A robot's pitching wrist needs a left-hand pivot that also carries the fast cross shaft of the tool drive. All distances run left from the wrist centre. The wrist housing has a 23 mm bore and a face at 24 mm with four M2.5 threads on a 31 mm circle; the forearm's cheek begins at 31 mm and holds a 25 × 37 × 7 mm bearing from there, in a 37 mm bore through which the pivot must be fitted. The shaft runs at up to 6,000 rpm in two 8 × 19 × 6 mm bearings that start at 19.5 and 32 mm, with a 3 mm seal between them against gear grease, and its pulley starts at 39.5 mm. When the wrist hits its stop, the pivot carries about 1.3 kN sideways. Annual quantity is 400.

One turned piece of 6061 keeps the pivot and the shaft's bearings on one axis, with the holes drilled afterwards.

- **Flange:** 36 mm across, because it has to pass the cheek's 37 mm bore. It is 3 mm thick and takes the four screws.
- **Spigot:** 22.96 mm, 6.5 mm long. It takes the sideways force, so the M2.5 screws don't.
- **Journal:** 25.006 mm from 31 to 39 mm, a light press in the bearing's inner ring. A 26.2 mm shoulder sets the ring's place.
- **Strength:** 1.3 kN at the bearing's middle, 7.5 mm from the flange, bends the neck with 9.8 N m. With a 19 mm bore that is about 8 MPa.
- **Bore:** 19 mm for both bearings and the seal. A 1 mm lip at the outer end and a circlip groove at the inner end hold them.
- **End:** at 39 mm, 0.5 mm before the pulley.

CAD program (FreeCAD, mm):

```python
"""Trunnion."""

import math
import FreeCAD as App
import Part
from FreeCAD import Vector

PLAY = 0.04
LEAD_IN = 0.5
JOURNAL_FIT = 0.006  # k5, under a bearing's inner ring
CLEAR = {2.5: 2.9, 3: 3.4, 4: 4.5, 5: 5.5, 8: 9}


class B6805:
    bore = 25


class B698:
    outside, width, clip, groove, margin = 19, 6, 1, 20, 1


SHIM = 1.5


class MITRE:
    mounting = 18


class TRUNNION:
    spigot, flange, thickness, circle, screw = 23, 36, 3, 31, 2.5
    bearing, spread, lip = B698, 6.5, 1


class FORE:
    cheek = 31


class WRIST:
    left = 24


def polar(circle, angles):
    return [(circle / 2 * math.cos(math.radians(a)), circle / 2 * math.sin(math.radians(a))) for a in angles]


def turned(profile):
    """Revolves a profile of (diameter, z) or (diameter, z, chamfer) about z."""
    points = []
    for before, here, after in zip(profile[-1:] + profile[:-1], profile, profile[1:] + profile[:1]):
        a, p, b = (Vector(q[0] / 2, 0, q[1]) for q in (before, here, after))
        points += [p + (q - p).normalize() * here[2] for q in (a, b)] if len(here) > 2 else [p]
    section = Part.Face(Part.makePolygon(points + points[:1]))
    return section.revolve(Vector(0, 0, 0), Vector(0, 0, 1), 360)


def stack(drive, nose):
    """Where the parts lie along an input shaft: the circlip, the last bearing's face and the rim."""
    b = drive.bearing
    clip = nose + b.margin
    first = clip + b.clip
    last = first + b.width + drive.spread
    face = last + b.width
    return clip, face, face + drive.lip


def bearing_bore(drive, nose, clip, face, rim):
    """The inside of a bearing housing from its rim back to its nose, with the lip and the circlip's groove."""
    b = drive.bearing
    d, throat, clip_end = b.outside, b.outside - 3, clip + b.clip
    return [(throat, rim), (throat, face), (d, face), (d, clip_end), (b.groove, clip_end),
            (b.groove, clip - 0.1), (d, clip - 0.1), (d, nose, 0.3)]


DIAGONALS = (45, 135, 225, 315)

# along the pivot's axis, with z to the left from the wrist's centre
nose = MITRE.mounting + SHIM - B698.clip - B698.margin
clip, face, rim = stack(TRUNNION, nose)

t, top, tight = TRUNNION, WRIST.left + TRUNNION.thickness, B6805.bore + JOURNAL_FIT
trunnion = turned([(t.spigot - PLAY, nose, LEAD_IN), (t.spigot - PLAY, WRIST.left), (t.flange, WRIST.left, 0.3), (t.flange, top, 0.3), (B6805.bore + 1.2, top),
                   (B6805.bore + 1.2, FORE.cheek), (tight, FORE.cheek), (tight, rim, LEAD_IN), *bearing_bore(t, nose, clip, face, rim)])
holes = [Part.makeCylinder(CLEAR[t.screw] / 2, t.thickness, Vector(x, y, WRIST.left)) for x, y in polar(t.circle, DIAGONALS)]
trunnion = trunnion.cut(holes)

result = trunnion
Part.show(result)
```
